A magnetic gripper needs a closed sheet between its moving magnets and the steel parts that it holds; 150 are needed a year. The box above is 530 mm square outside, 510 mm inside, with corners clipped by 8 mm. From the centre of the sheet, the walls have tapped M3 holes 258.5 mm out on each side, at 47, 141 and 235 mm either way from the middle. Eight supports with M4 threads back the sheet at (±124, ±124) mm and 67.5 mm out on both centre lines. Parts press upward with 750 N, and the magnet plate comes within 0.9 mm of the inner side. Each millimetre between magnet and part costs a quarter of the pull. A rubber facing 504 mm square covers the outside, and nothing may stand proud beneath it.

The sheet must be thin, stiff enough and invisible to the magnets. I take 2 mm of annealed 304, which is non-magnetic; ordinary steel would draw the field into itself. A third millimetre would cost a quarter of the pull.

It is laser-cut flat, 528 mm square, so its edge stays 1 mm inside the box, and its corners are clipped like the box's. The 24 M3 holes are countersunk from outside to 6.8 mm. Their through holes are 4.2 mm wide, so the countersink stops 1.3 mm deep and leaves a land of 0.7 mm. These screws carry little more than the sheet's own weight, as the part pushes it against the walls.

Eight 4 mm holes take studs pressed in flush, one for each support. The supports are essential: clamped at the walls alone, the sheet would bow about 1.7 mm under 750 N and touch the magnet plate.

CAD program (CadQuery, mm):

```python
"""Face sheet. The outer side is on z = 0."""

import math
import cadquery as cq

COUNTERSINK = {3: 6.8, 4: 9.1}
SCREW, SMALL_SCREW = 4, 3
SIDE = 530
CORNER_CLIP = 8
FACE_T = 2
FACE_W = SIDE - 2
FACE_SCREW_IN, FACE_SCREW_PITCH, FACE_SCREWS = 6.5, 94, 6
FACE_SCREW_X = [(k - (FACE_SCREWS - 1) / 2) * FACE_SCREW_PITCH for k in range(FACE_SCREWS)]
FACE_SCREW_HOLE = 4.2  # wide, so that the countersink leaves a land
POST_SQUARE = 248
BOSS_OUT = 135
MAGNET_PITCH = BOSS_OUT / 4  # the inner four supports stand two pitches out from the centre


def ring_of(radius, count, start=0, about=(0, 0)):
    """Points evenly spaced on a circle."""
    turns = [math.radians(start + 360 * k / count) for k in range(count)]
    return [(about[0] + radius * math.cos(t), about[1] + radius * math.sin(t)) for t in turns]


def square_of(side):
    """The corners of a square about the origin."""
    return [(x * side / 2, y * side / 2) for x, y in ((1, 1), (-1, 1), (-1, -1), (1, -1))]


def round_the_box(places, inset):
    """Points at those places along the front, right, rear and left edge, and that far in from it."""
    y = inset - SIDE / 2
    return [(c * x - s * y, s * x + c * y) for c, s in SIDES for x in places]


SIDES = [(1, 0), (0, 1), (-1, 0), (0, -1)]  # front, right, rear, left: cosine and sine of the turn
FACE_SCREW_XY = round_the_box(FACE_SCREW_X, FACE_SCREW_IN)
POST_SCREW_XY = square_of(POST_SQUARE)
POST_XY = POST_SCREW_XY + ring_of(2 * MAGNET_PITCH, 4)  # the inner four only bear on the lid, and back the face when a load is stripped off

result = (
    cq.Workplane("XY")
    .rect(FACE_W, FACE_W)
    .extrude(FACE_T)
    .edges("|Z")
    .chamfer(CORNER_CLIP)
    .faces("<Z")
    .workplane(origin=(0, 0, 0))
    .pushPoints(FACE_SCREW_XY)
    .cskHole(FACE_SCREW_HOLE, COUNTERSINK[SMALL_SCREW], 90)
    .pushPoints(POST_XY)
    .hole(SCREW)
)
```
